- Middle housing of a closed, uncooled 2.5 kW servo motor. It holds the stator, carries its heat away and joins the two ends.
- Stator: 100.09 mm across over 90 mm of laminations; peak torque 24 Nm.
- Front flange and rear shield stand 125 mm apart. Each enters with a spigot 99.92 mm across and 3 mm long.
- Four M5 through bolts on a 114 mm circle, at 45°, clamp the stack.
- Four M8 screw heads, 13 mm across, sit on the front flange on a 145 mm circle at 45° and must stay reachable.
- 2,000 a year, two in each robot.

The section is the same from end to end, so it is an extruded profile, sawn, faced and bored. The bolt holes come with the profile. They are 6 mm, wider than drilled ones, because an extruded hole wanders.

The outside is 108 mm square, which leaves 4 mm over the bore at the flats. Corners cut back by 16 mm clear the M8 heads by 0.9 mm and still keep 5 mm outside each bolt hole. Two shallow flutes in each side lie where the wall is thicker.

The bore is 100 mm, so the stator is shrunk in with 0.09 mm. That stretches the frame to 70,000 × 0.09/100 = 63 MPa on average. The pull is much the same all round, so the thin flats stretch more than the corners. The whole gives like an even wall of about 7 mm, which puts some 63 × 7/4 = 110 MPa in the 4 mm flats. The profile is 6063-T6, which yields at 170 MPa or more, so it holds. Aluminium grows faster than the laminations, and the grip is gone after some 80 K of warming, so retaining compound goes in too.

CAD program (CadQuery, mm):

```python
"""Large motor frame. z counts from the motor's mounting face, so the frame begins at z = 20, on the back of the front flange."""

import math
import cadquery as cq

PORT_PLAY = 0.5
SQUARE, CORNER = 108, 16
FLANGE, FRAME = 20, 145
STATOR = 100
TIE_PCD, TIE_ANGLE, TIE_CLEARANCE = 114, 45, 5.5
BORE_CHAMFER = 0.5


def sin(angle):
    return math.sin(math.radians(angle))


def cos(angle):
    return math.cos(math.radians(angle))


def motor_section():
    """The drawn profile of the frame, with two flutes in each side."""
    a, b, flute = SQUARE / 2, SQUARE / 2 - CORNER, SQUARE / 36
    side = [(a, -b), *[(a - deep * flute / 1.5, at + u * flute) for at in (-0.62 * b, 0.62 * b) for u, deep in ((-1.5, 0), (-0.7, 1), (0.7, 1), (1.5, 0))], (a, b)]
    return [(x * cos(turn) - y * sin(turn), x * sin(turn) + y * cos(turn)) for turn in (0, 90, 180, 270) for x, y in side]


# The holes of the tie screws come with the profile, and are wider than drilled ones.
tie_port = TIE_CLEARANCE + PORT_PLAY

frame = (
    cq.Workplane("XY", origin=(0, 0, FLANGE))
    .polyline(motor_section()).close()
    .polarArray(TIE_PCD / 2, TIE_ANGLE, 360, 4).circle(tie_port / 2)
    .pushPoints([(0, 0)]).circle(STATOR / 2)
    .extrude(FRAME - FLANGE)
    .edges(cq.selectors.RadiusNthSelector(-1)).chamfer(BORE_CHAMFER)
)

result = frame
```
